This piece joins a stacker's legs, mast and lifting rams at floor level. Datum: x back from the fork face, y from the centreline, z from the floor.

- Below: two legs, 110 wide, centred on y ±195, tops at z 80.
- Above: mast rails at x 115 to 255, y 270 to 322 each side; a cross wall at x 308 to 318. Moving stages come down to z 110.
- Rams stand at (78, ±316) on necks of Ø25.5 that pass through. Each presses down with up to 25 kN.
- Two M8 buffers at (265, ±240).
- Sides: cheeks with inner faces at y ±372 from x 102. From x 270 a bent skirt takes over, whose inside width of 744 may come out 1.5 narrow.
- The lowered carriage reaches x 91 within y ±267, and x 37 further out.
- 600 a year.

Everything here meets on one level, so a single S355 plate, laser cut and drilled, lies on the legs and is welded to them, the rails, the cheeks and the wall.

The rams set the thickness. Each stands 37 ahead of the rail's front face, where the plate is about 100 wide beside it. At 25 kN a 20 mm plate sees 25,000 x 37 / (100 x 20² / 6) = 139 MPa. A 12 mm plate would see 385 MPa and yield.

The front edge follows the carriage. It lies at x 95 in the middle, 4 clear, and comes forward to x 43 in two ears under the rams, 6 clear. The ears have Ø26 holes for the necks.

Where the skirt begins, the right edge steps in from 372 to 370.5. The plate bears on the skirt's left leg, and the gap on the right takes up the bend error before welding. Its top at z 100 leaves 10 under the moving stages.

CAD program (CadQuery, mm):

```python
"""Foot plate. Its underside is at z = 0 here, 80 above the floor; x and y are the truck's, with y positive to the right."""

import cadquery as cq

HALF_WIDTH = 380
SIDE_T = 8
EDGE_BREAK = 0.3  # on the cut edges of plates and bars that a hand meets and that are too large to tumble: they are brushed before bending and welding
INSIDE = HALF_WIDTH - SIDE_T
SKIRT_X = 270
SKIRT_PLAY = 1.5  # weld gap: the plates between the bent skirt's legs bear on the left leg and stop short of the right one
IN_SKIRT = INSIDE - SKIRT_PLAY
CHEEK_X = 102
BAY_FRONT = 318
FOOT_T = 20
MAST_BUFFER_X = 265
MAST_BUFFER_Y = 240
MAIN_X, MAIN_Y = 78, 316
FOOT_PORT_D = 26
BOTH = (-1, 1)


def mirrored(half):
    """A whole outline from its half at positive y."""
    return [*half, *((x, -y) for x, y in half[::-1])]


front = mirrored([(CHEEK_X, INSIDE), (43, 350), (43, 280), (95, 270)])

result = (
    cq.Workplane("XY")
    .polyline([(BAY_FRONT, IN_SKIRT), (SKIRT_X - 5, IN_SKIRT), (SKIRT_X - 15, INSIDE), *front, (BAY_FRONT, -INSIDE)])
    .close()
    .extrude(FOOT_T)
    # the six corners ahead of the cheeks
    .edges("|Z")
    .filter(lambda e: e.Center().x < 100)
    .fillet(10)
    .faces("<Z or >Z")
    .edges()
    .chamfer(EDGE_BREAK)
    .faces(">Z")
    .workplane(origin=(0, 0, 0))
    .pushPoints([(MAIN_X, s * MAIN_Y) for s in BOTH])
    .hole(FOOT_PORT_D)
    .faces(">Z")
    .workplane(origin=(0, 0, 0))
    .pushPoints([(MAST_BUFFER_X, s * MAST_BUFFER_Y) for s in BOTH])
    .hole(8)
)
```
